- Task: keep two battery packs from sliding back on a drone's tray, carry a cooling fan, and keep its warm air off the packs.
- Datum: the tray's top, z = 0, on the aircraft's centre line; x right, y forward.
- Packs: 142 mm wide together, centred, rear faces at y = -84, 3 kg in all. Their leads leave the rear at z = 22, at x = -21.5, -7.5, 49.5 and 63.5.
- Heat sink: x = -96 to -44, up to z = 68. Its level fins reach forward to y = -96.
- Fan: 40 x 40 x 10 mm, outlet at x = -37.5, centred on y = -114, z = 48, blowing toward -x. Four holes 32 mm apart.
- Tray: 3 mm, with 3.4 mm holes at y = -90, x = -64, -10, 24 and 62.
- Hub plate above at z = 73.
- Loads: 29 N backward at 1 g. Fins at about 70 °C.
- 20 a year.

Stop, fan panel and air wall sit within a few centimetres of each other. One piece in sintered PA12 does all three, and at 20 a year it needs no tool.

The stop is a fence against the packs' rear faces, 3 mm thick and only 14 mm high, so that the leads at z = 22 pass over it. It stands on a flat foot. Four bosses, 9 mm high, take thread-forming screws through the tray.

On the left a wall 1.6 mm thick rises to z = 68, half a millimetre ahead of the fins. It shields the packs and closes the front of the fins, so the fan's air runs along them. It ends at the fan, clear of the nearest lead. Two sloping end ribs brace it to the fence.

The fan's panel is 6 mm thick, which gives its four screws two diameters of thread, and has a 37.4 mm opening.

The model, in build123d:

```python
"""Battery stop. It stands on the tray at z = 0 and stops both packs. Its tall wall shields them from the heat sink and ducts the air of the fan, which it carries."""

from build123d import *

TAPPING_PILOT = 2.4  # for 2.9 mm thread-forming screws
TAPPING_BOSS = 6  # two diameters of thread in nylon
GUARD_WALL = 1.6
SHEET = 3
TRAY_Z = 328
TRAY_TOP = TRAY_Z + SHEET
PACK, PACK_Y = (71, 184, 61), 8  # 6S 12 Ah, two in series
PACK_END = PACK_Y - PACK[1] / 2
FENCE_H, FENCE_T, FENCE_FOOT, FENCE_SCREW_X = 14, 3, 11, (-64, -10, 24, 62)
SINK, SINK_AT = (52, 14, 68), (-70, -139)
FIN_H = 36
FAN_S = 40
FAN_PITCH = 32
FAN_BORE = 37.4
FAN_AT = (SINK_AT[0] + SINK[0] / 2 + 0.5 + TAPPING_BOSS, SINK_AT[1] + (SINK[1] + FIN_H) / 2, TRAY_TOP + SINK[2] - FAN_S / 2)
ON_FLOOR = (Align.CENTER, Align.CENTER, Align.MIN)
FENCE_SCREWS = [(x, PACK_END - FENCE_T - 3) for x in FENCE_SCREW_X]
FAN_HOLES = [(x * FAN_PITCH / 2, y * FAN_PITCH / 2) for x in (-1, 1) for y in (-1, 1)]

left, wall, fan_z = SINK_AT[0] - SINK[0] / 2, FAN_AT[1] + FIN_H / 2 + 0.5, FAN_AT[2] - TRAY_TOP
corner = (Align.MIN, Align.MAX, Align.MIN)
with BuildPart() as stop:
    with Locations((left, PACK_END)):
        Box(PACK[0] - left, FENCE_T, FENCE_H, align=corner)
        Box(PACK[0] - left, FENCE_FOOT, GUARD_WALL, align=corner)
    with Locations((left, wall + GUARD_WALL)):
        Box(FAN_AT[0] - left, GUARD_WALL, SINK[2], align=corner)
    for x in (left, FAN_AT[0] - GUARD_WALL):
        with BuildSketch(Plane.YZ.offset(x)):
            Polygon((wall, 0), (PACK_END - 1, 0), (PACK_END - 1, FENCE_H), (wall + GUARD_WALL, SINK[2]), (wall, SINK[2]), align=None)
        extrude(amount=GUARD_WALL)
    with BuildSketch(Plane.YZ.offset(FAN_AT[0])):
        with Locations((FAN_AT[1], fan_z)):
            Rectangle(FAN_S, FAN_S)
            Circle(FAN_BORE / 2, mode=Mode.SUBTRACT)
            with Locations(*FAN_HOLES):
                Circle(TAPPING_PILOT / 2, mode=Mode.SUBTRACT)
    extrude(amount=-TAPPING_BOSS)
    with Locations(*FENCE_SCREWS):
        Cylinder(3.5, 9, align=ON_FLOOR)
        Cylinder(TAPPING_PILOT / 2, 9, align=ON_FLOOR, mode=Mode.SUBTRACT)

result = stop.part
```
